- Two per globe, one at each pole, between a turning sphere and the bar that holds it: 4,000 a year.
- Datum: the sphere's centre, measured along the polar axis.
- Inner end: the shoulder of a fixed 6 mm axle at 75.35 mm. From it a stub reaches 6 mm outward: 1.5 mm of relief, then M4 thread.
- Outer end: a flat seat on the bar at 88.2 mm. An M4 screw enters there by 5.9 mm.
- At the lower pole, a nylon washer of 9.5 mm outside and 6.4 mm bore rests on this part and carries 4 N while the sphere turns. At the upper pole, this part keeps the sphere from lifting; the sphere's hole there is 6.2 mm.
- A sideways knock brings 25 N from the sphere.
- In full view, polished brass look, dry rooms.

Seen from outside, this is a slim 7.5 mm pillar with a collar at the sphere. The collar is 9.5 mm across and 1.5 mm thick. With its edges rounded by 0.6 mm it keeps a flat 8.3 mm across, which supports the washer from its 6.4 mm bore outward. At the other pole the collar is too wide for the 6.2 mm hole, so the sphere can't climb off.

The length is 12.85 mm, from shoulder to seat. One M4 thread runs right through and serves both the axle and the screw. Together they fill 11.9 mm, so they never meet, and there is no blind thread to tap.

Free-machining brass C360 is turned from bar. Thrust face and thread are cut in one chucking, so the face runs square to the axle. Polish and lacquer finish it.

The model, in CadQuery:

```python
"""Spacer. Tapped through: the axle is screwed into one end, the cap screw into the other.

Z = 0 is the collar's face on the axle's shoulder, 75.35 mm from the sphere's centre; Z points outward, to the bar.
"""

import cadquery as cq

globe_r = 75
pole_flat = 0.2
pole_z = globe_r - pole_flat
arc_r = 88
flat_depth = 0.2
inner_seat = arc_r + flat_depth
spacer_d, collar_d, collar_t, collar_edge = 7.5, 9.5, 1.5, 0.6
pivot_d = 4
washer_t = 0.5
end_play = 0.6  # between turned faces
collar_z = pole_z + (washer_t + end_play) / 2
spacer_l = inner_seat - collar_z

result = (
    cq.Workplane("XY")
    .circle(collar_d / 2)
    .extrude(collar_t)
    .edges("%CIRCLE")
    .fillet(collar_edge)
    .faces(">Z")
    .workplane()
    .circle(spacer_d / 2)
    .extrude(spacer_l - collar_t)
    .faces(">Z")
    .workplane()
    .hole(pivot_d)
)
```
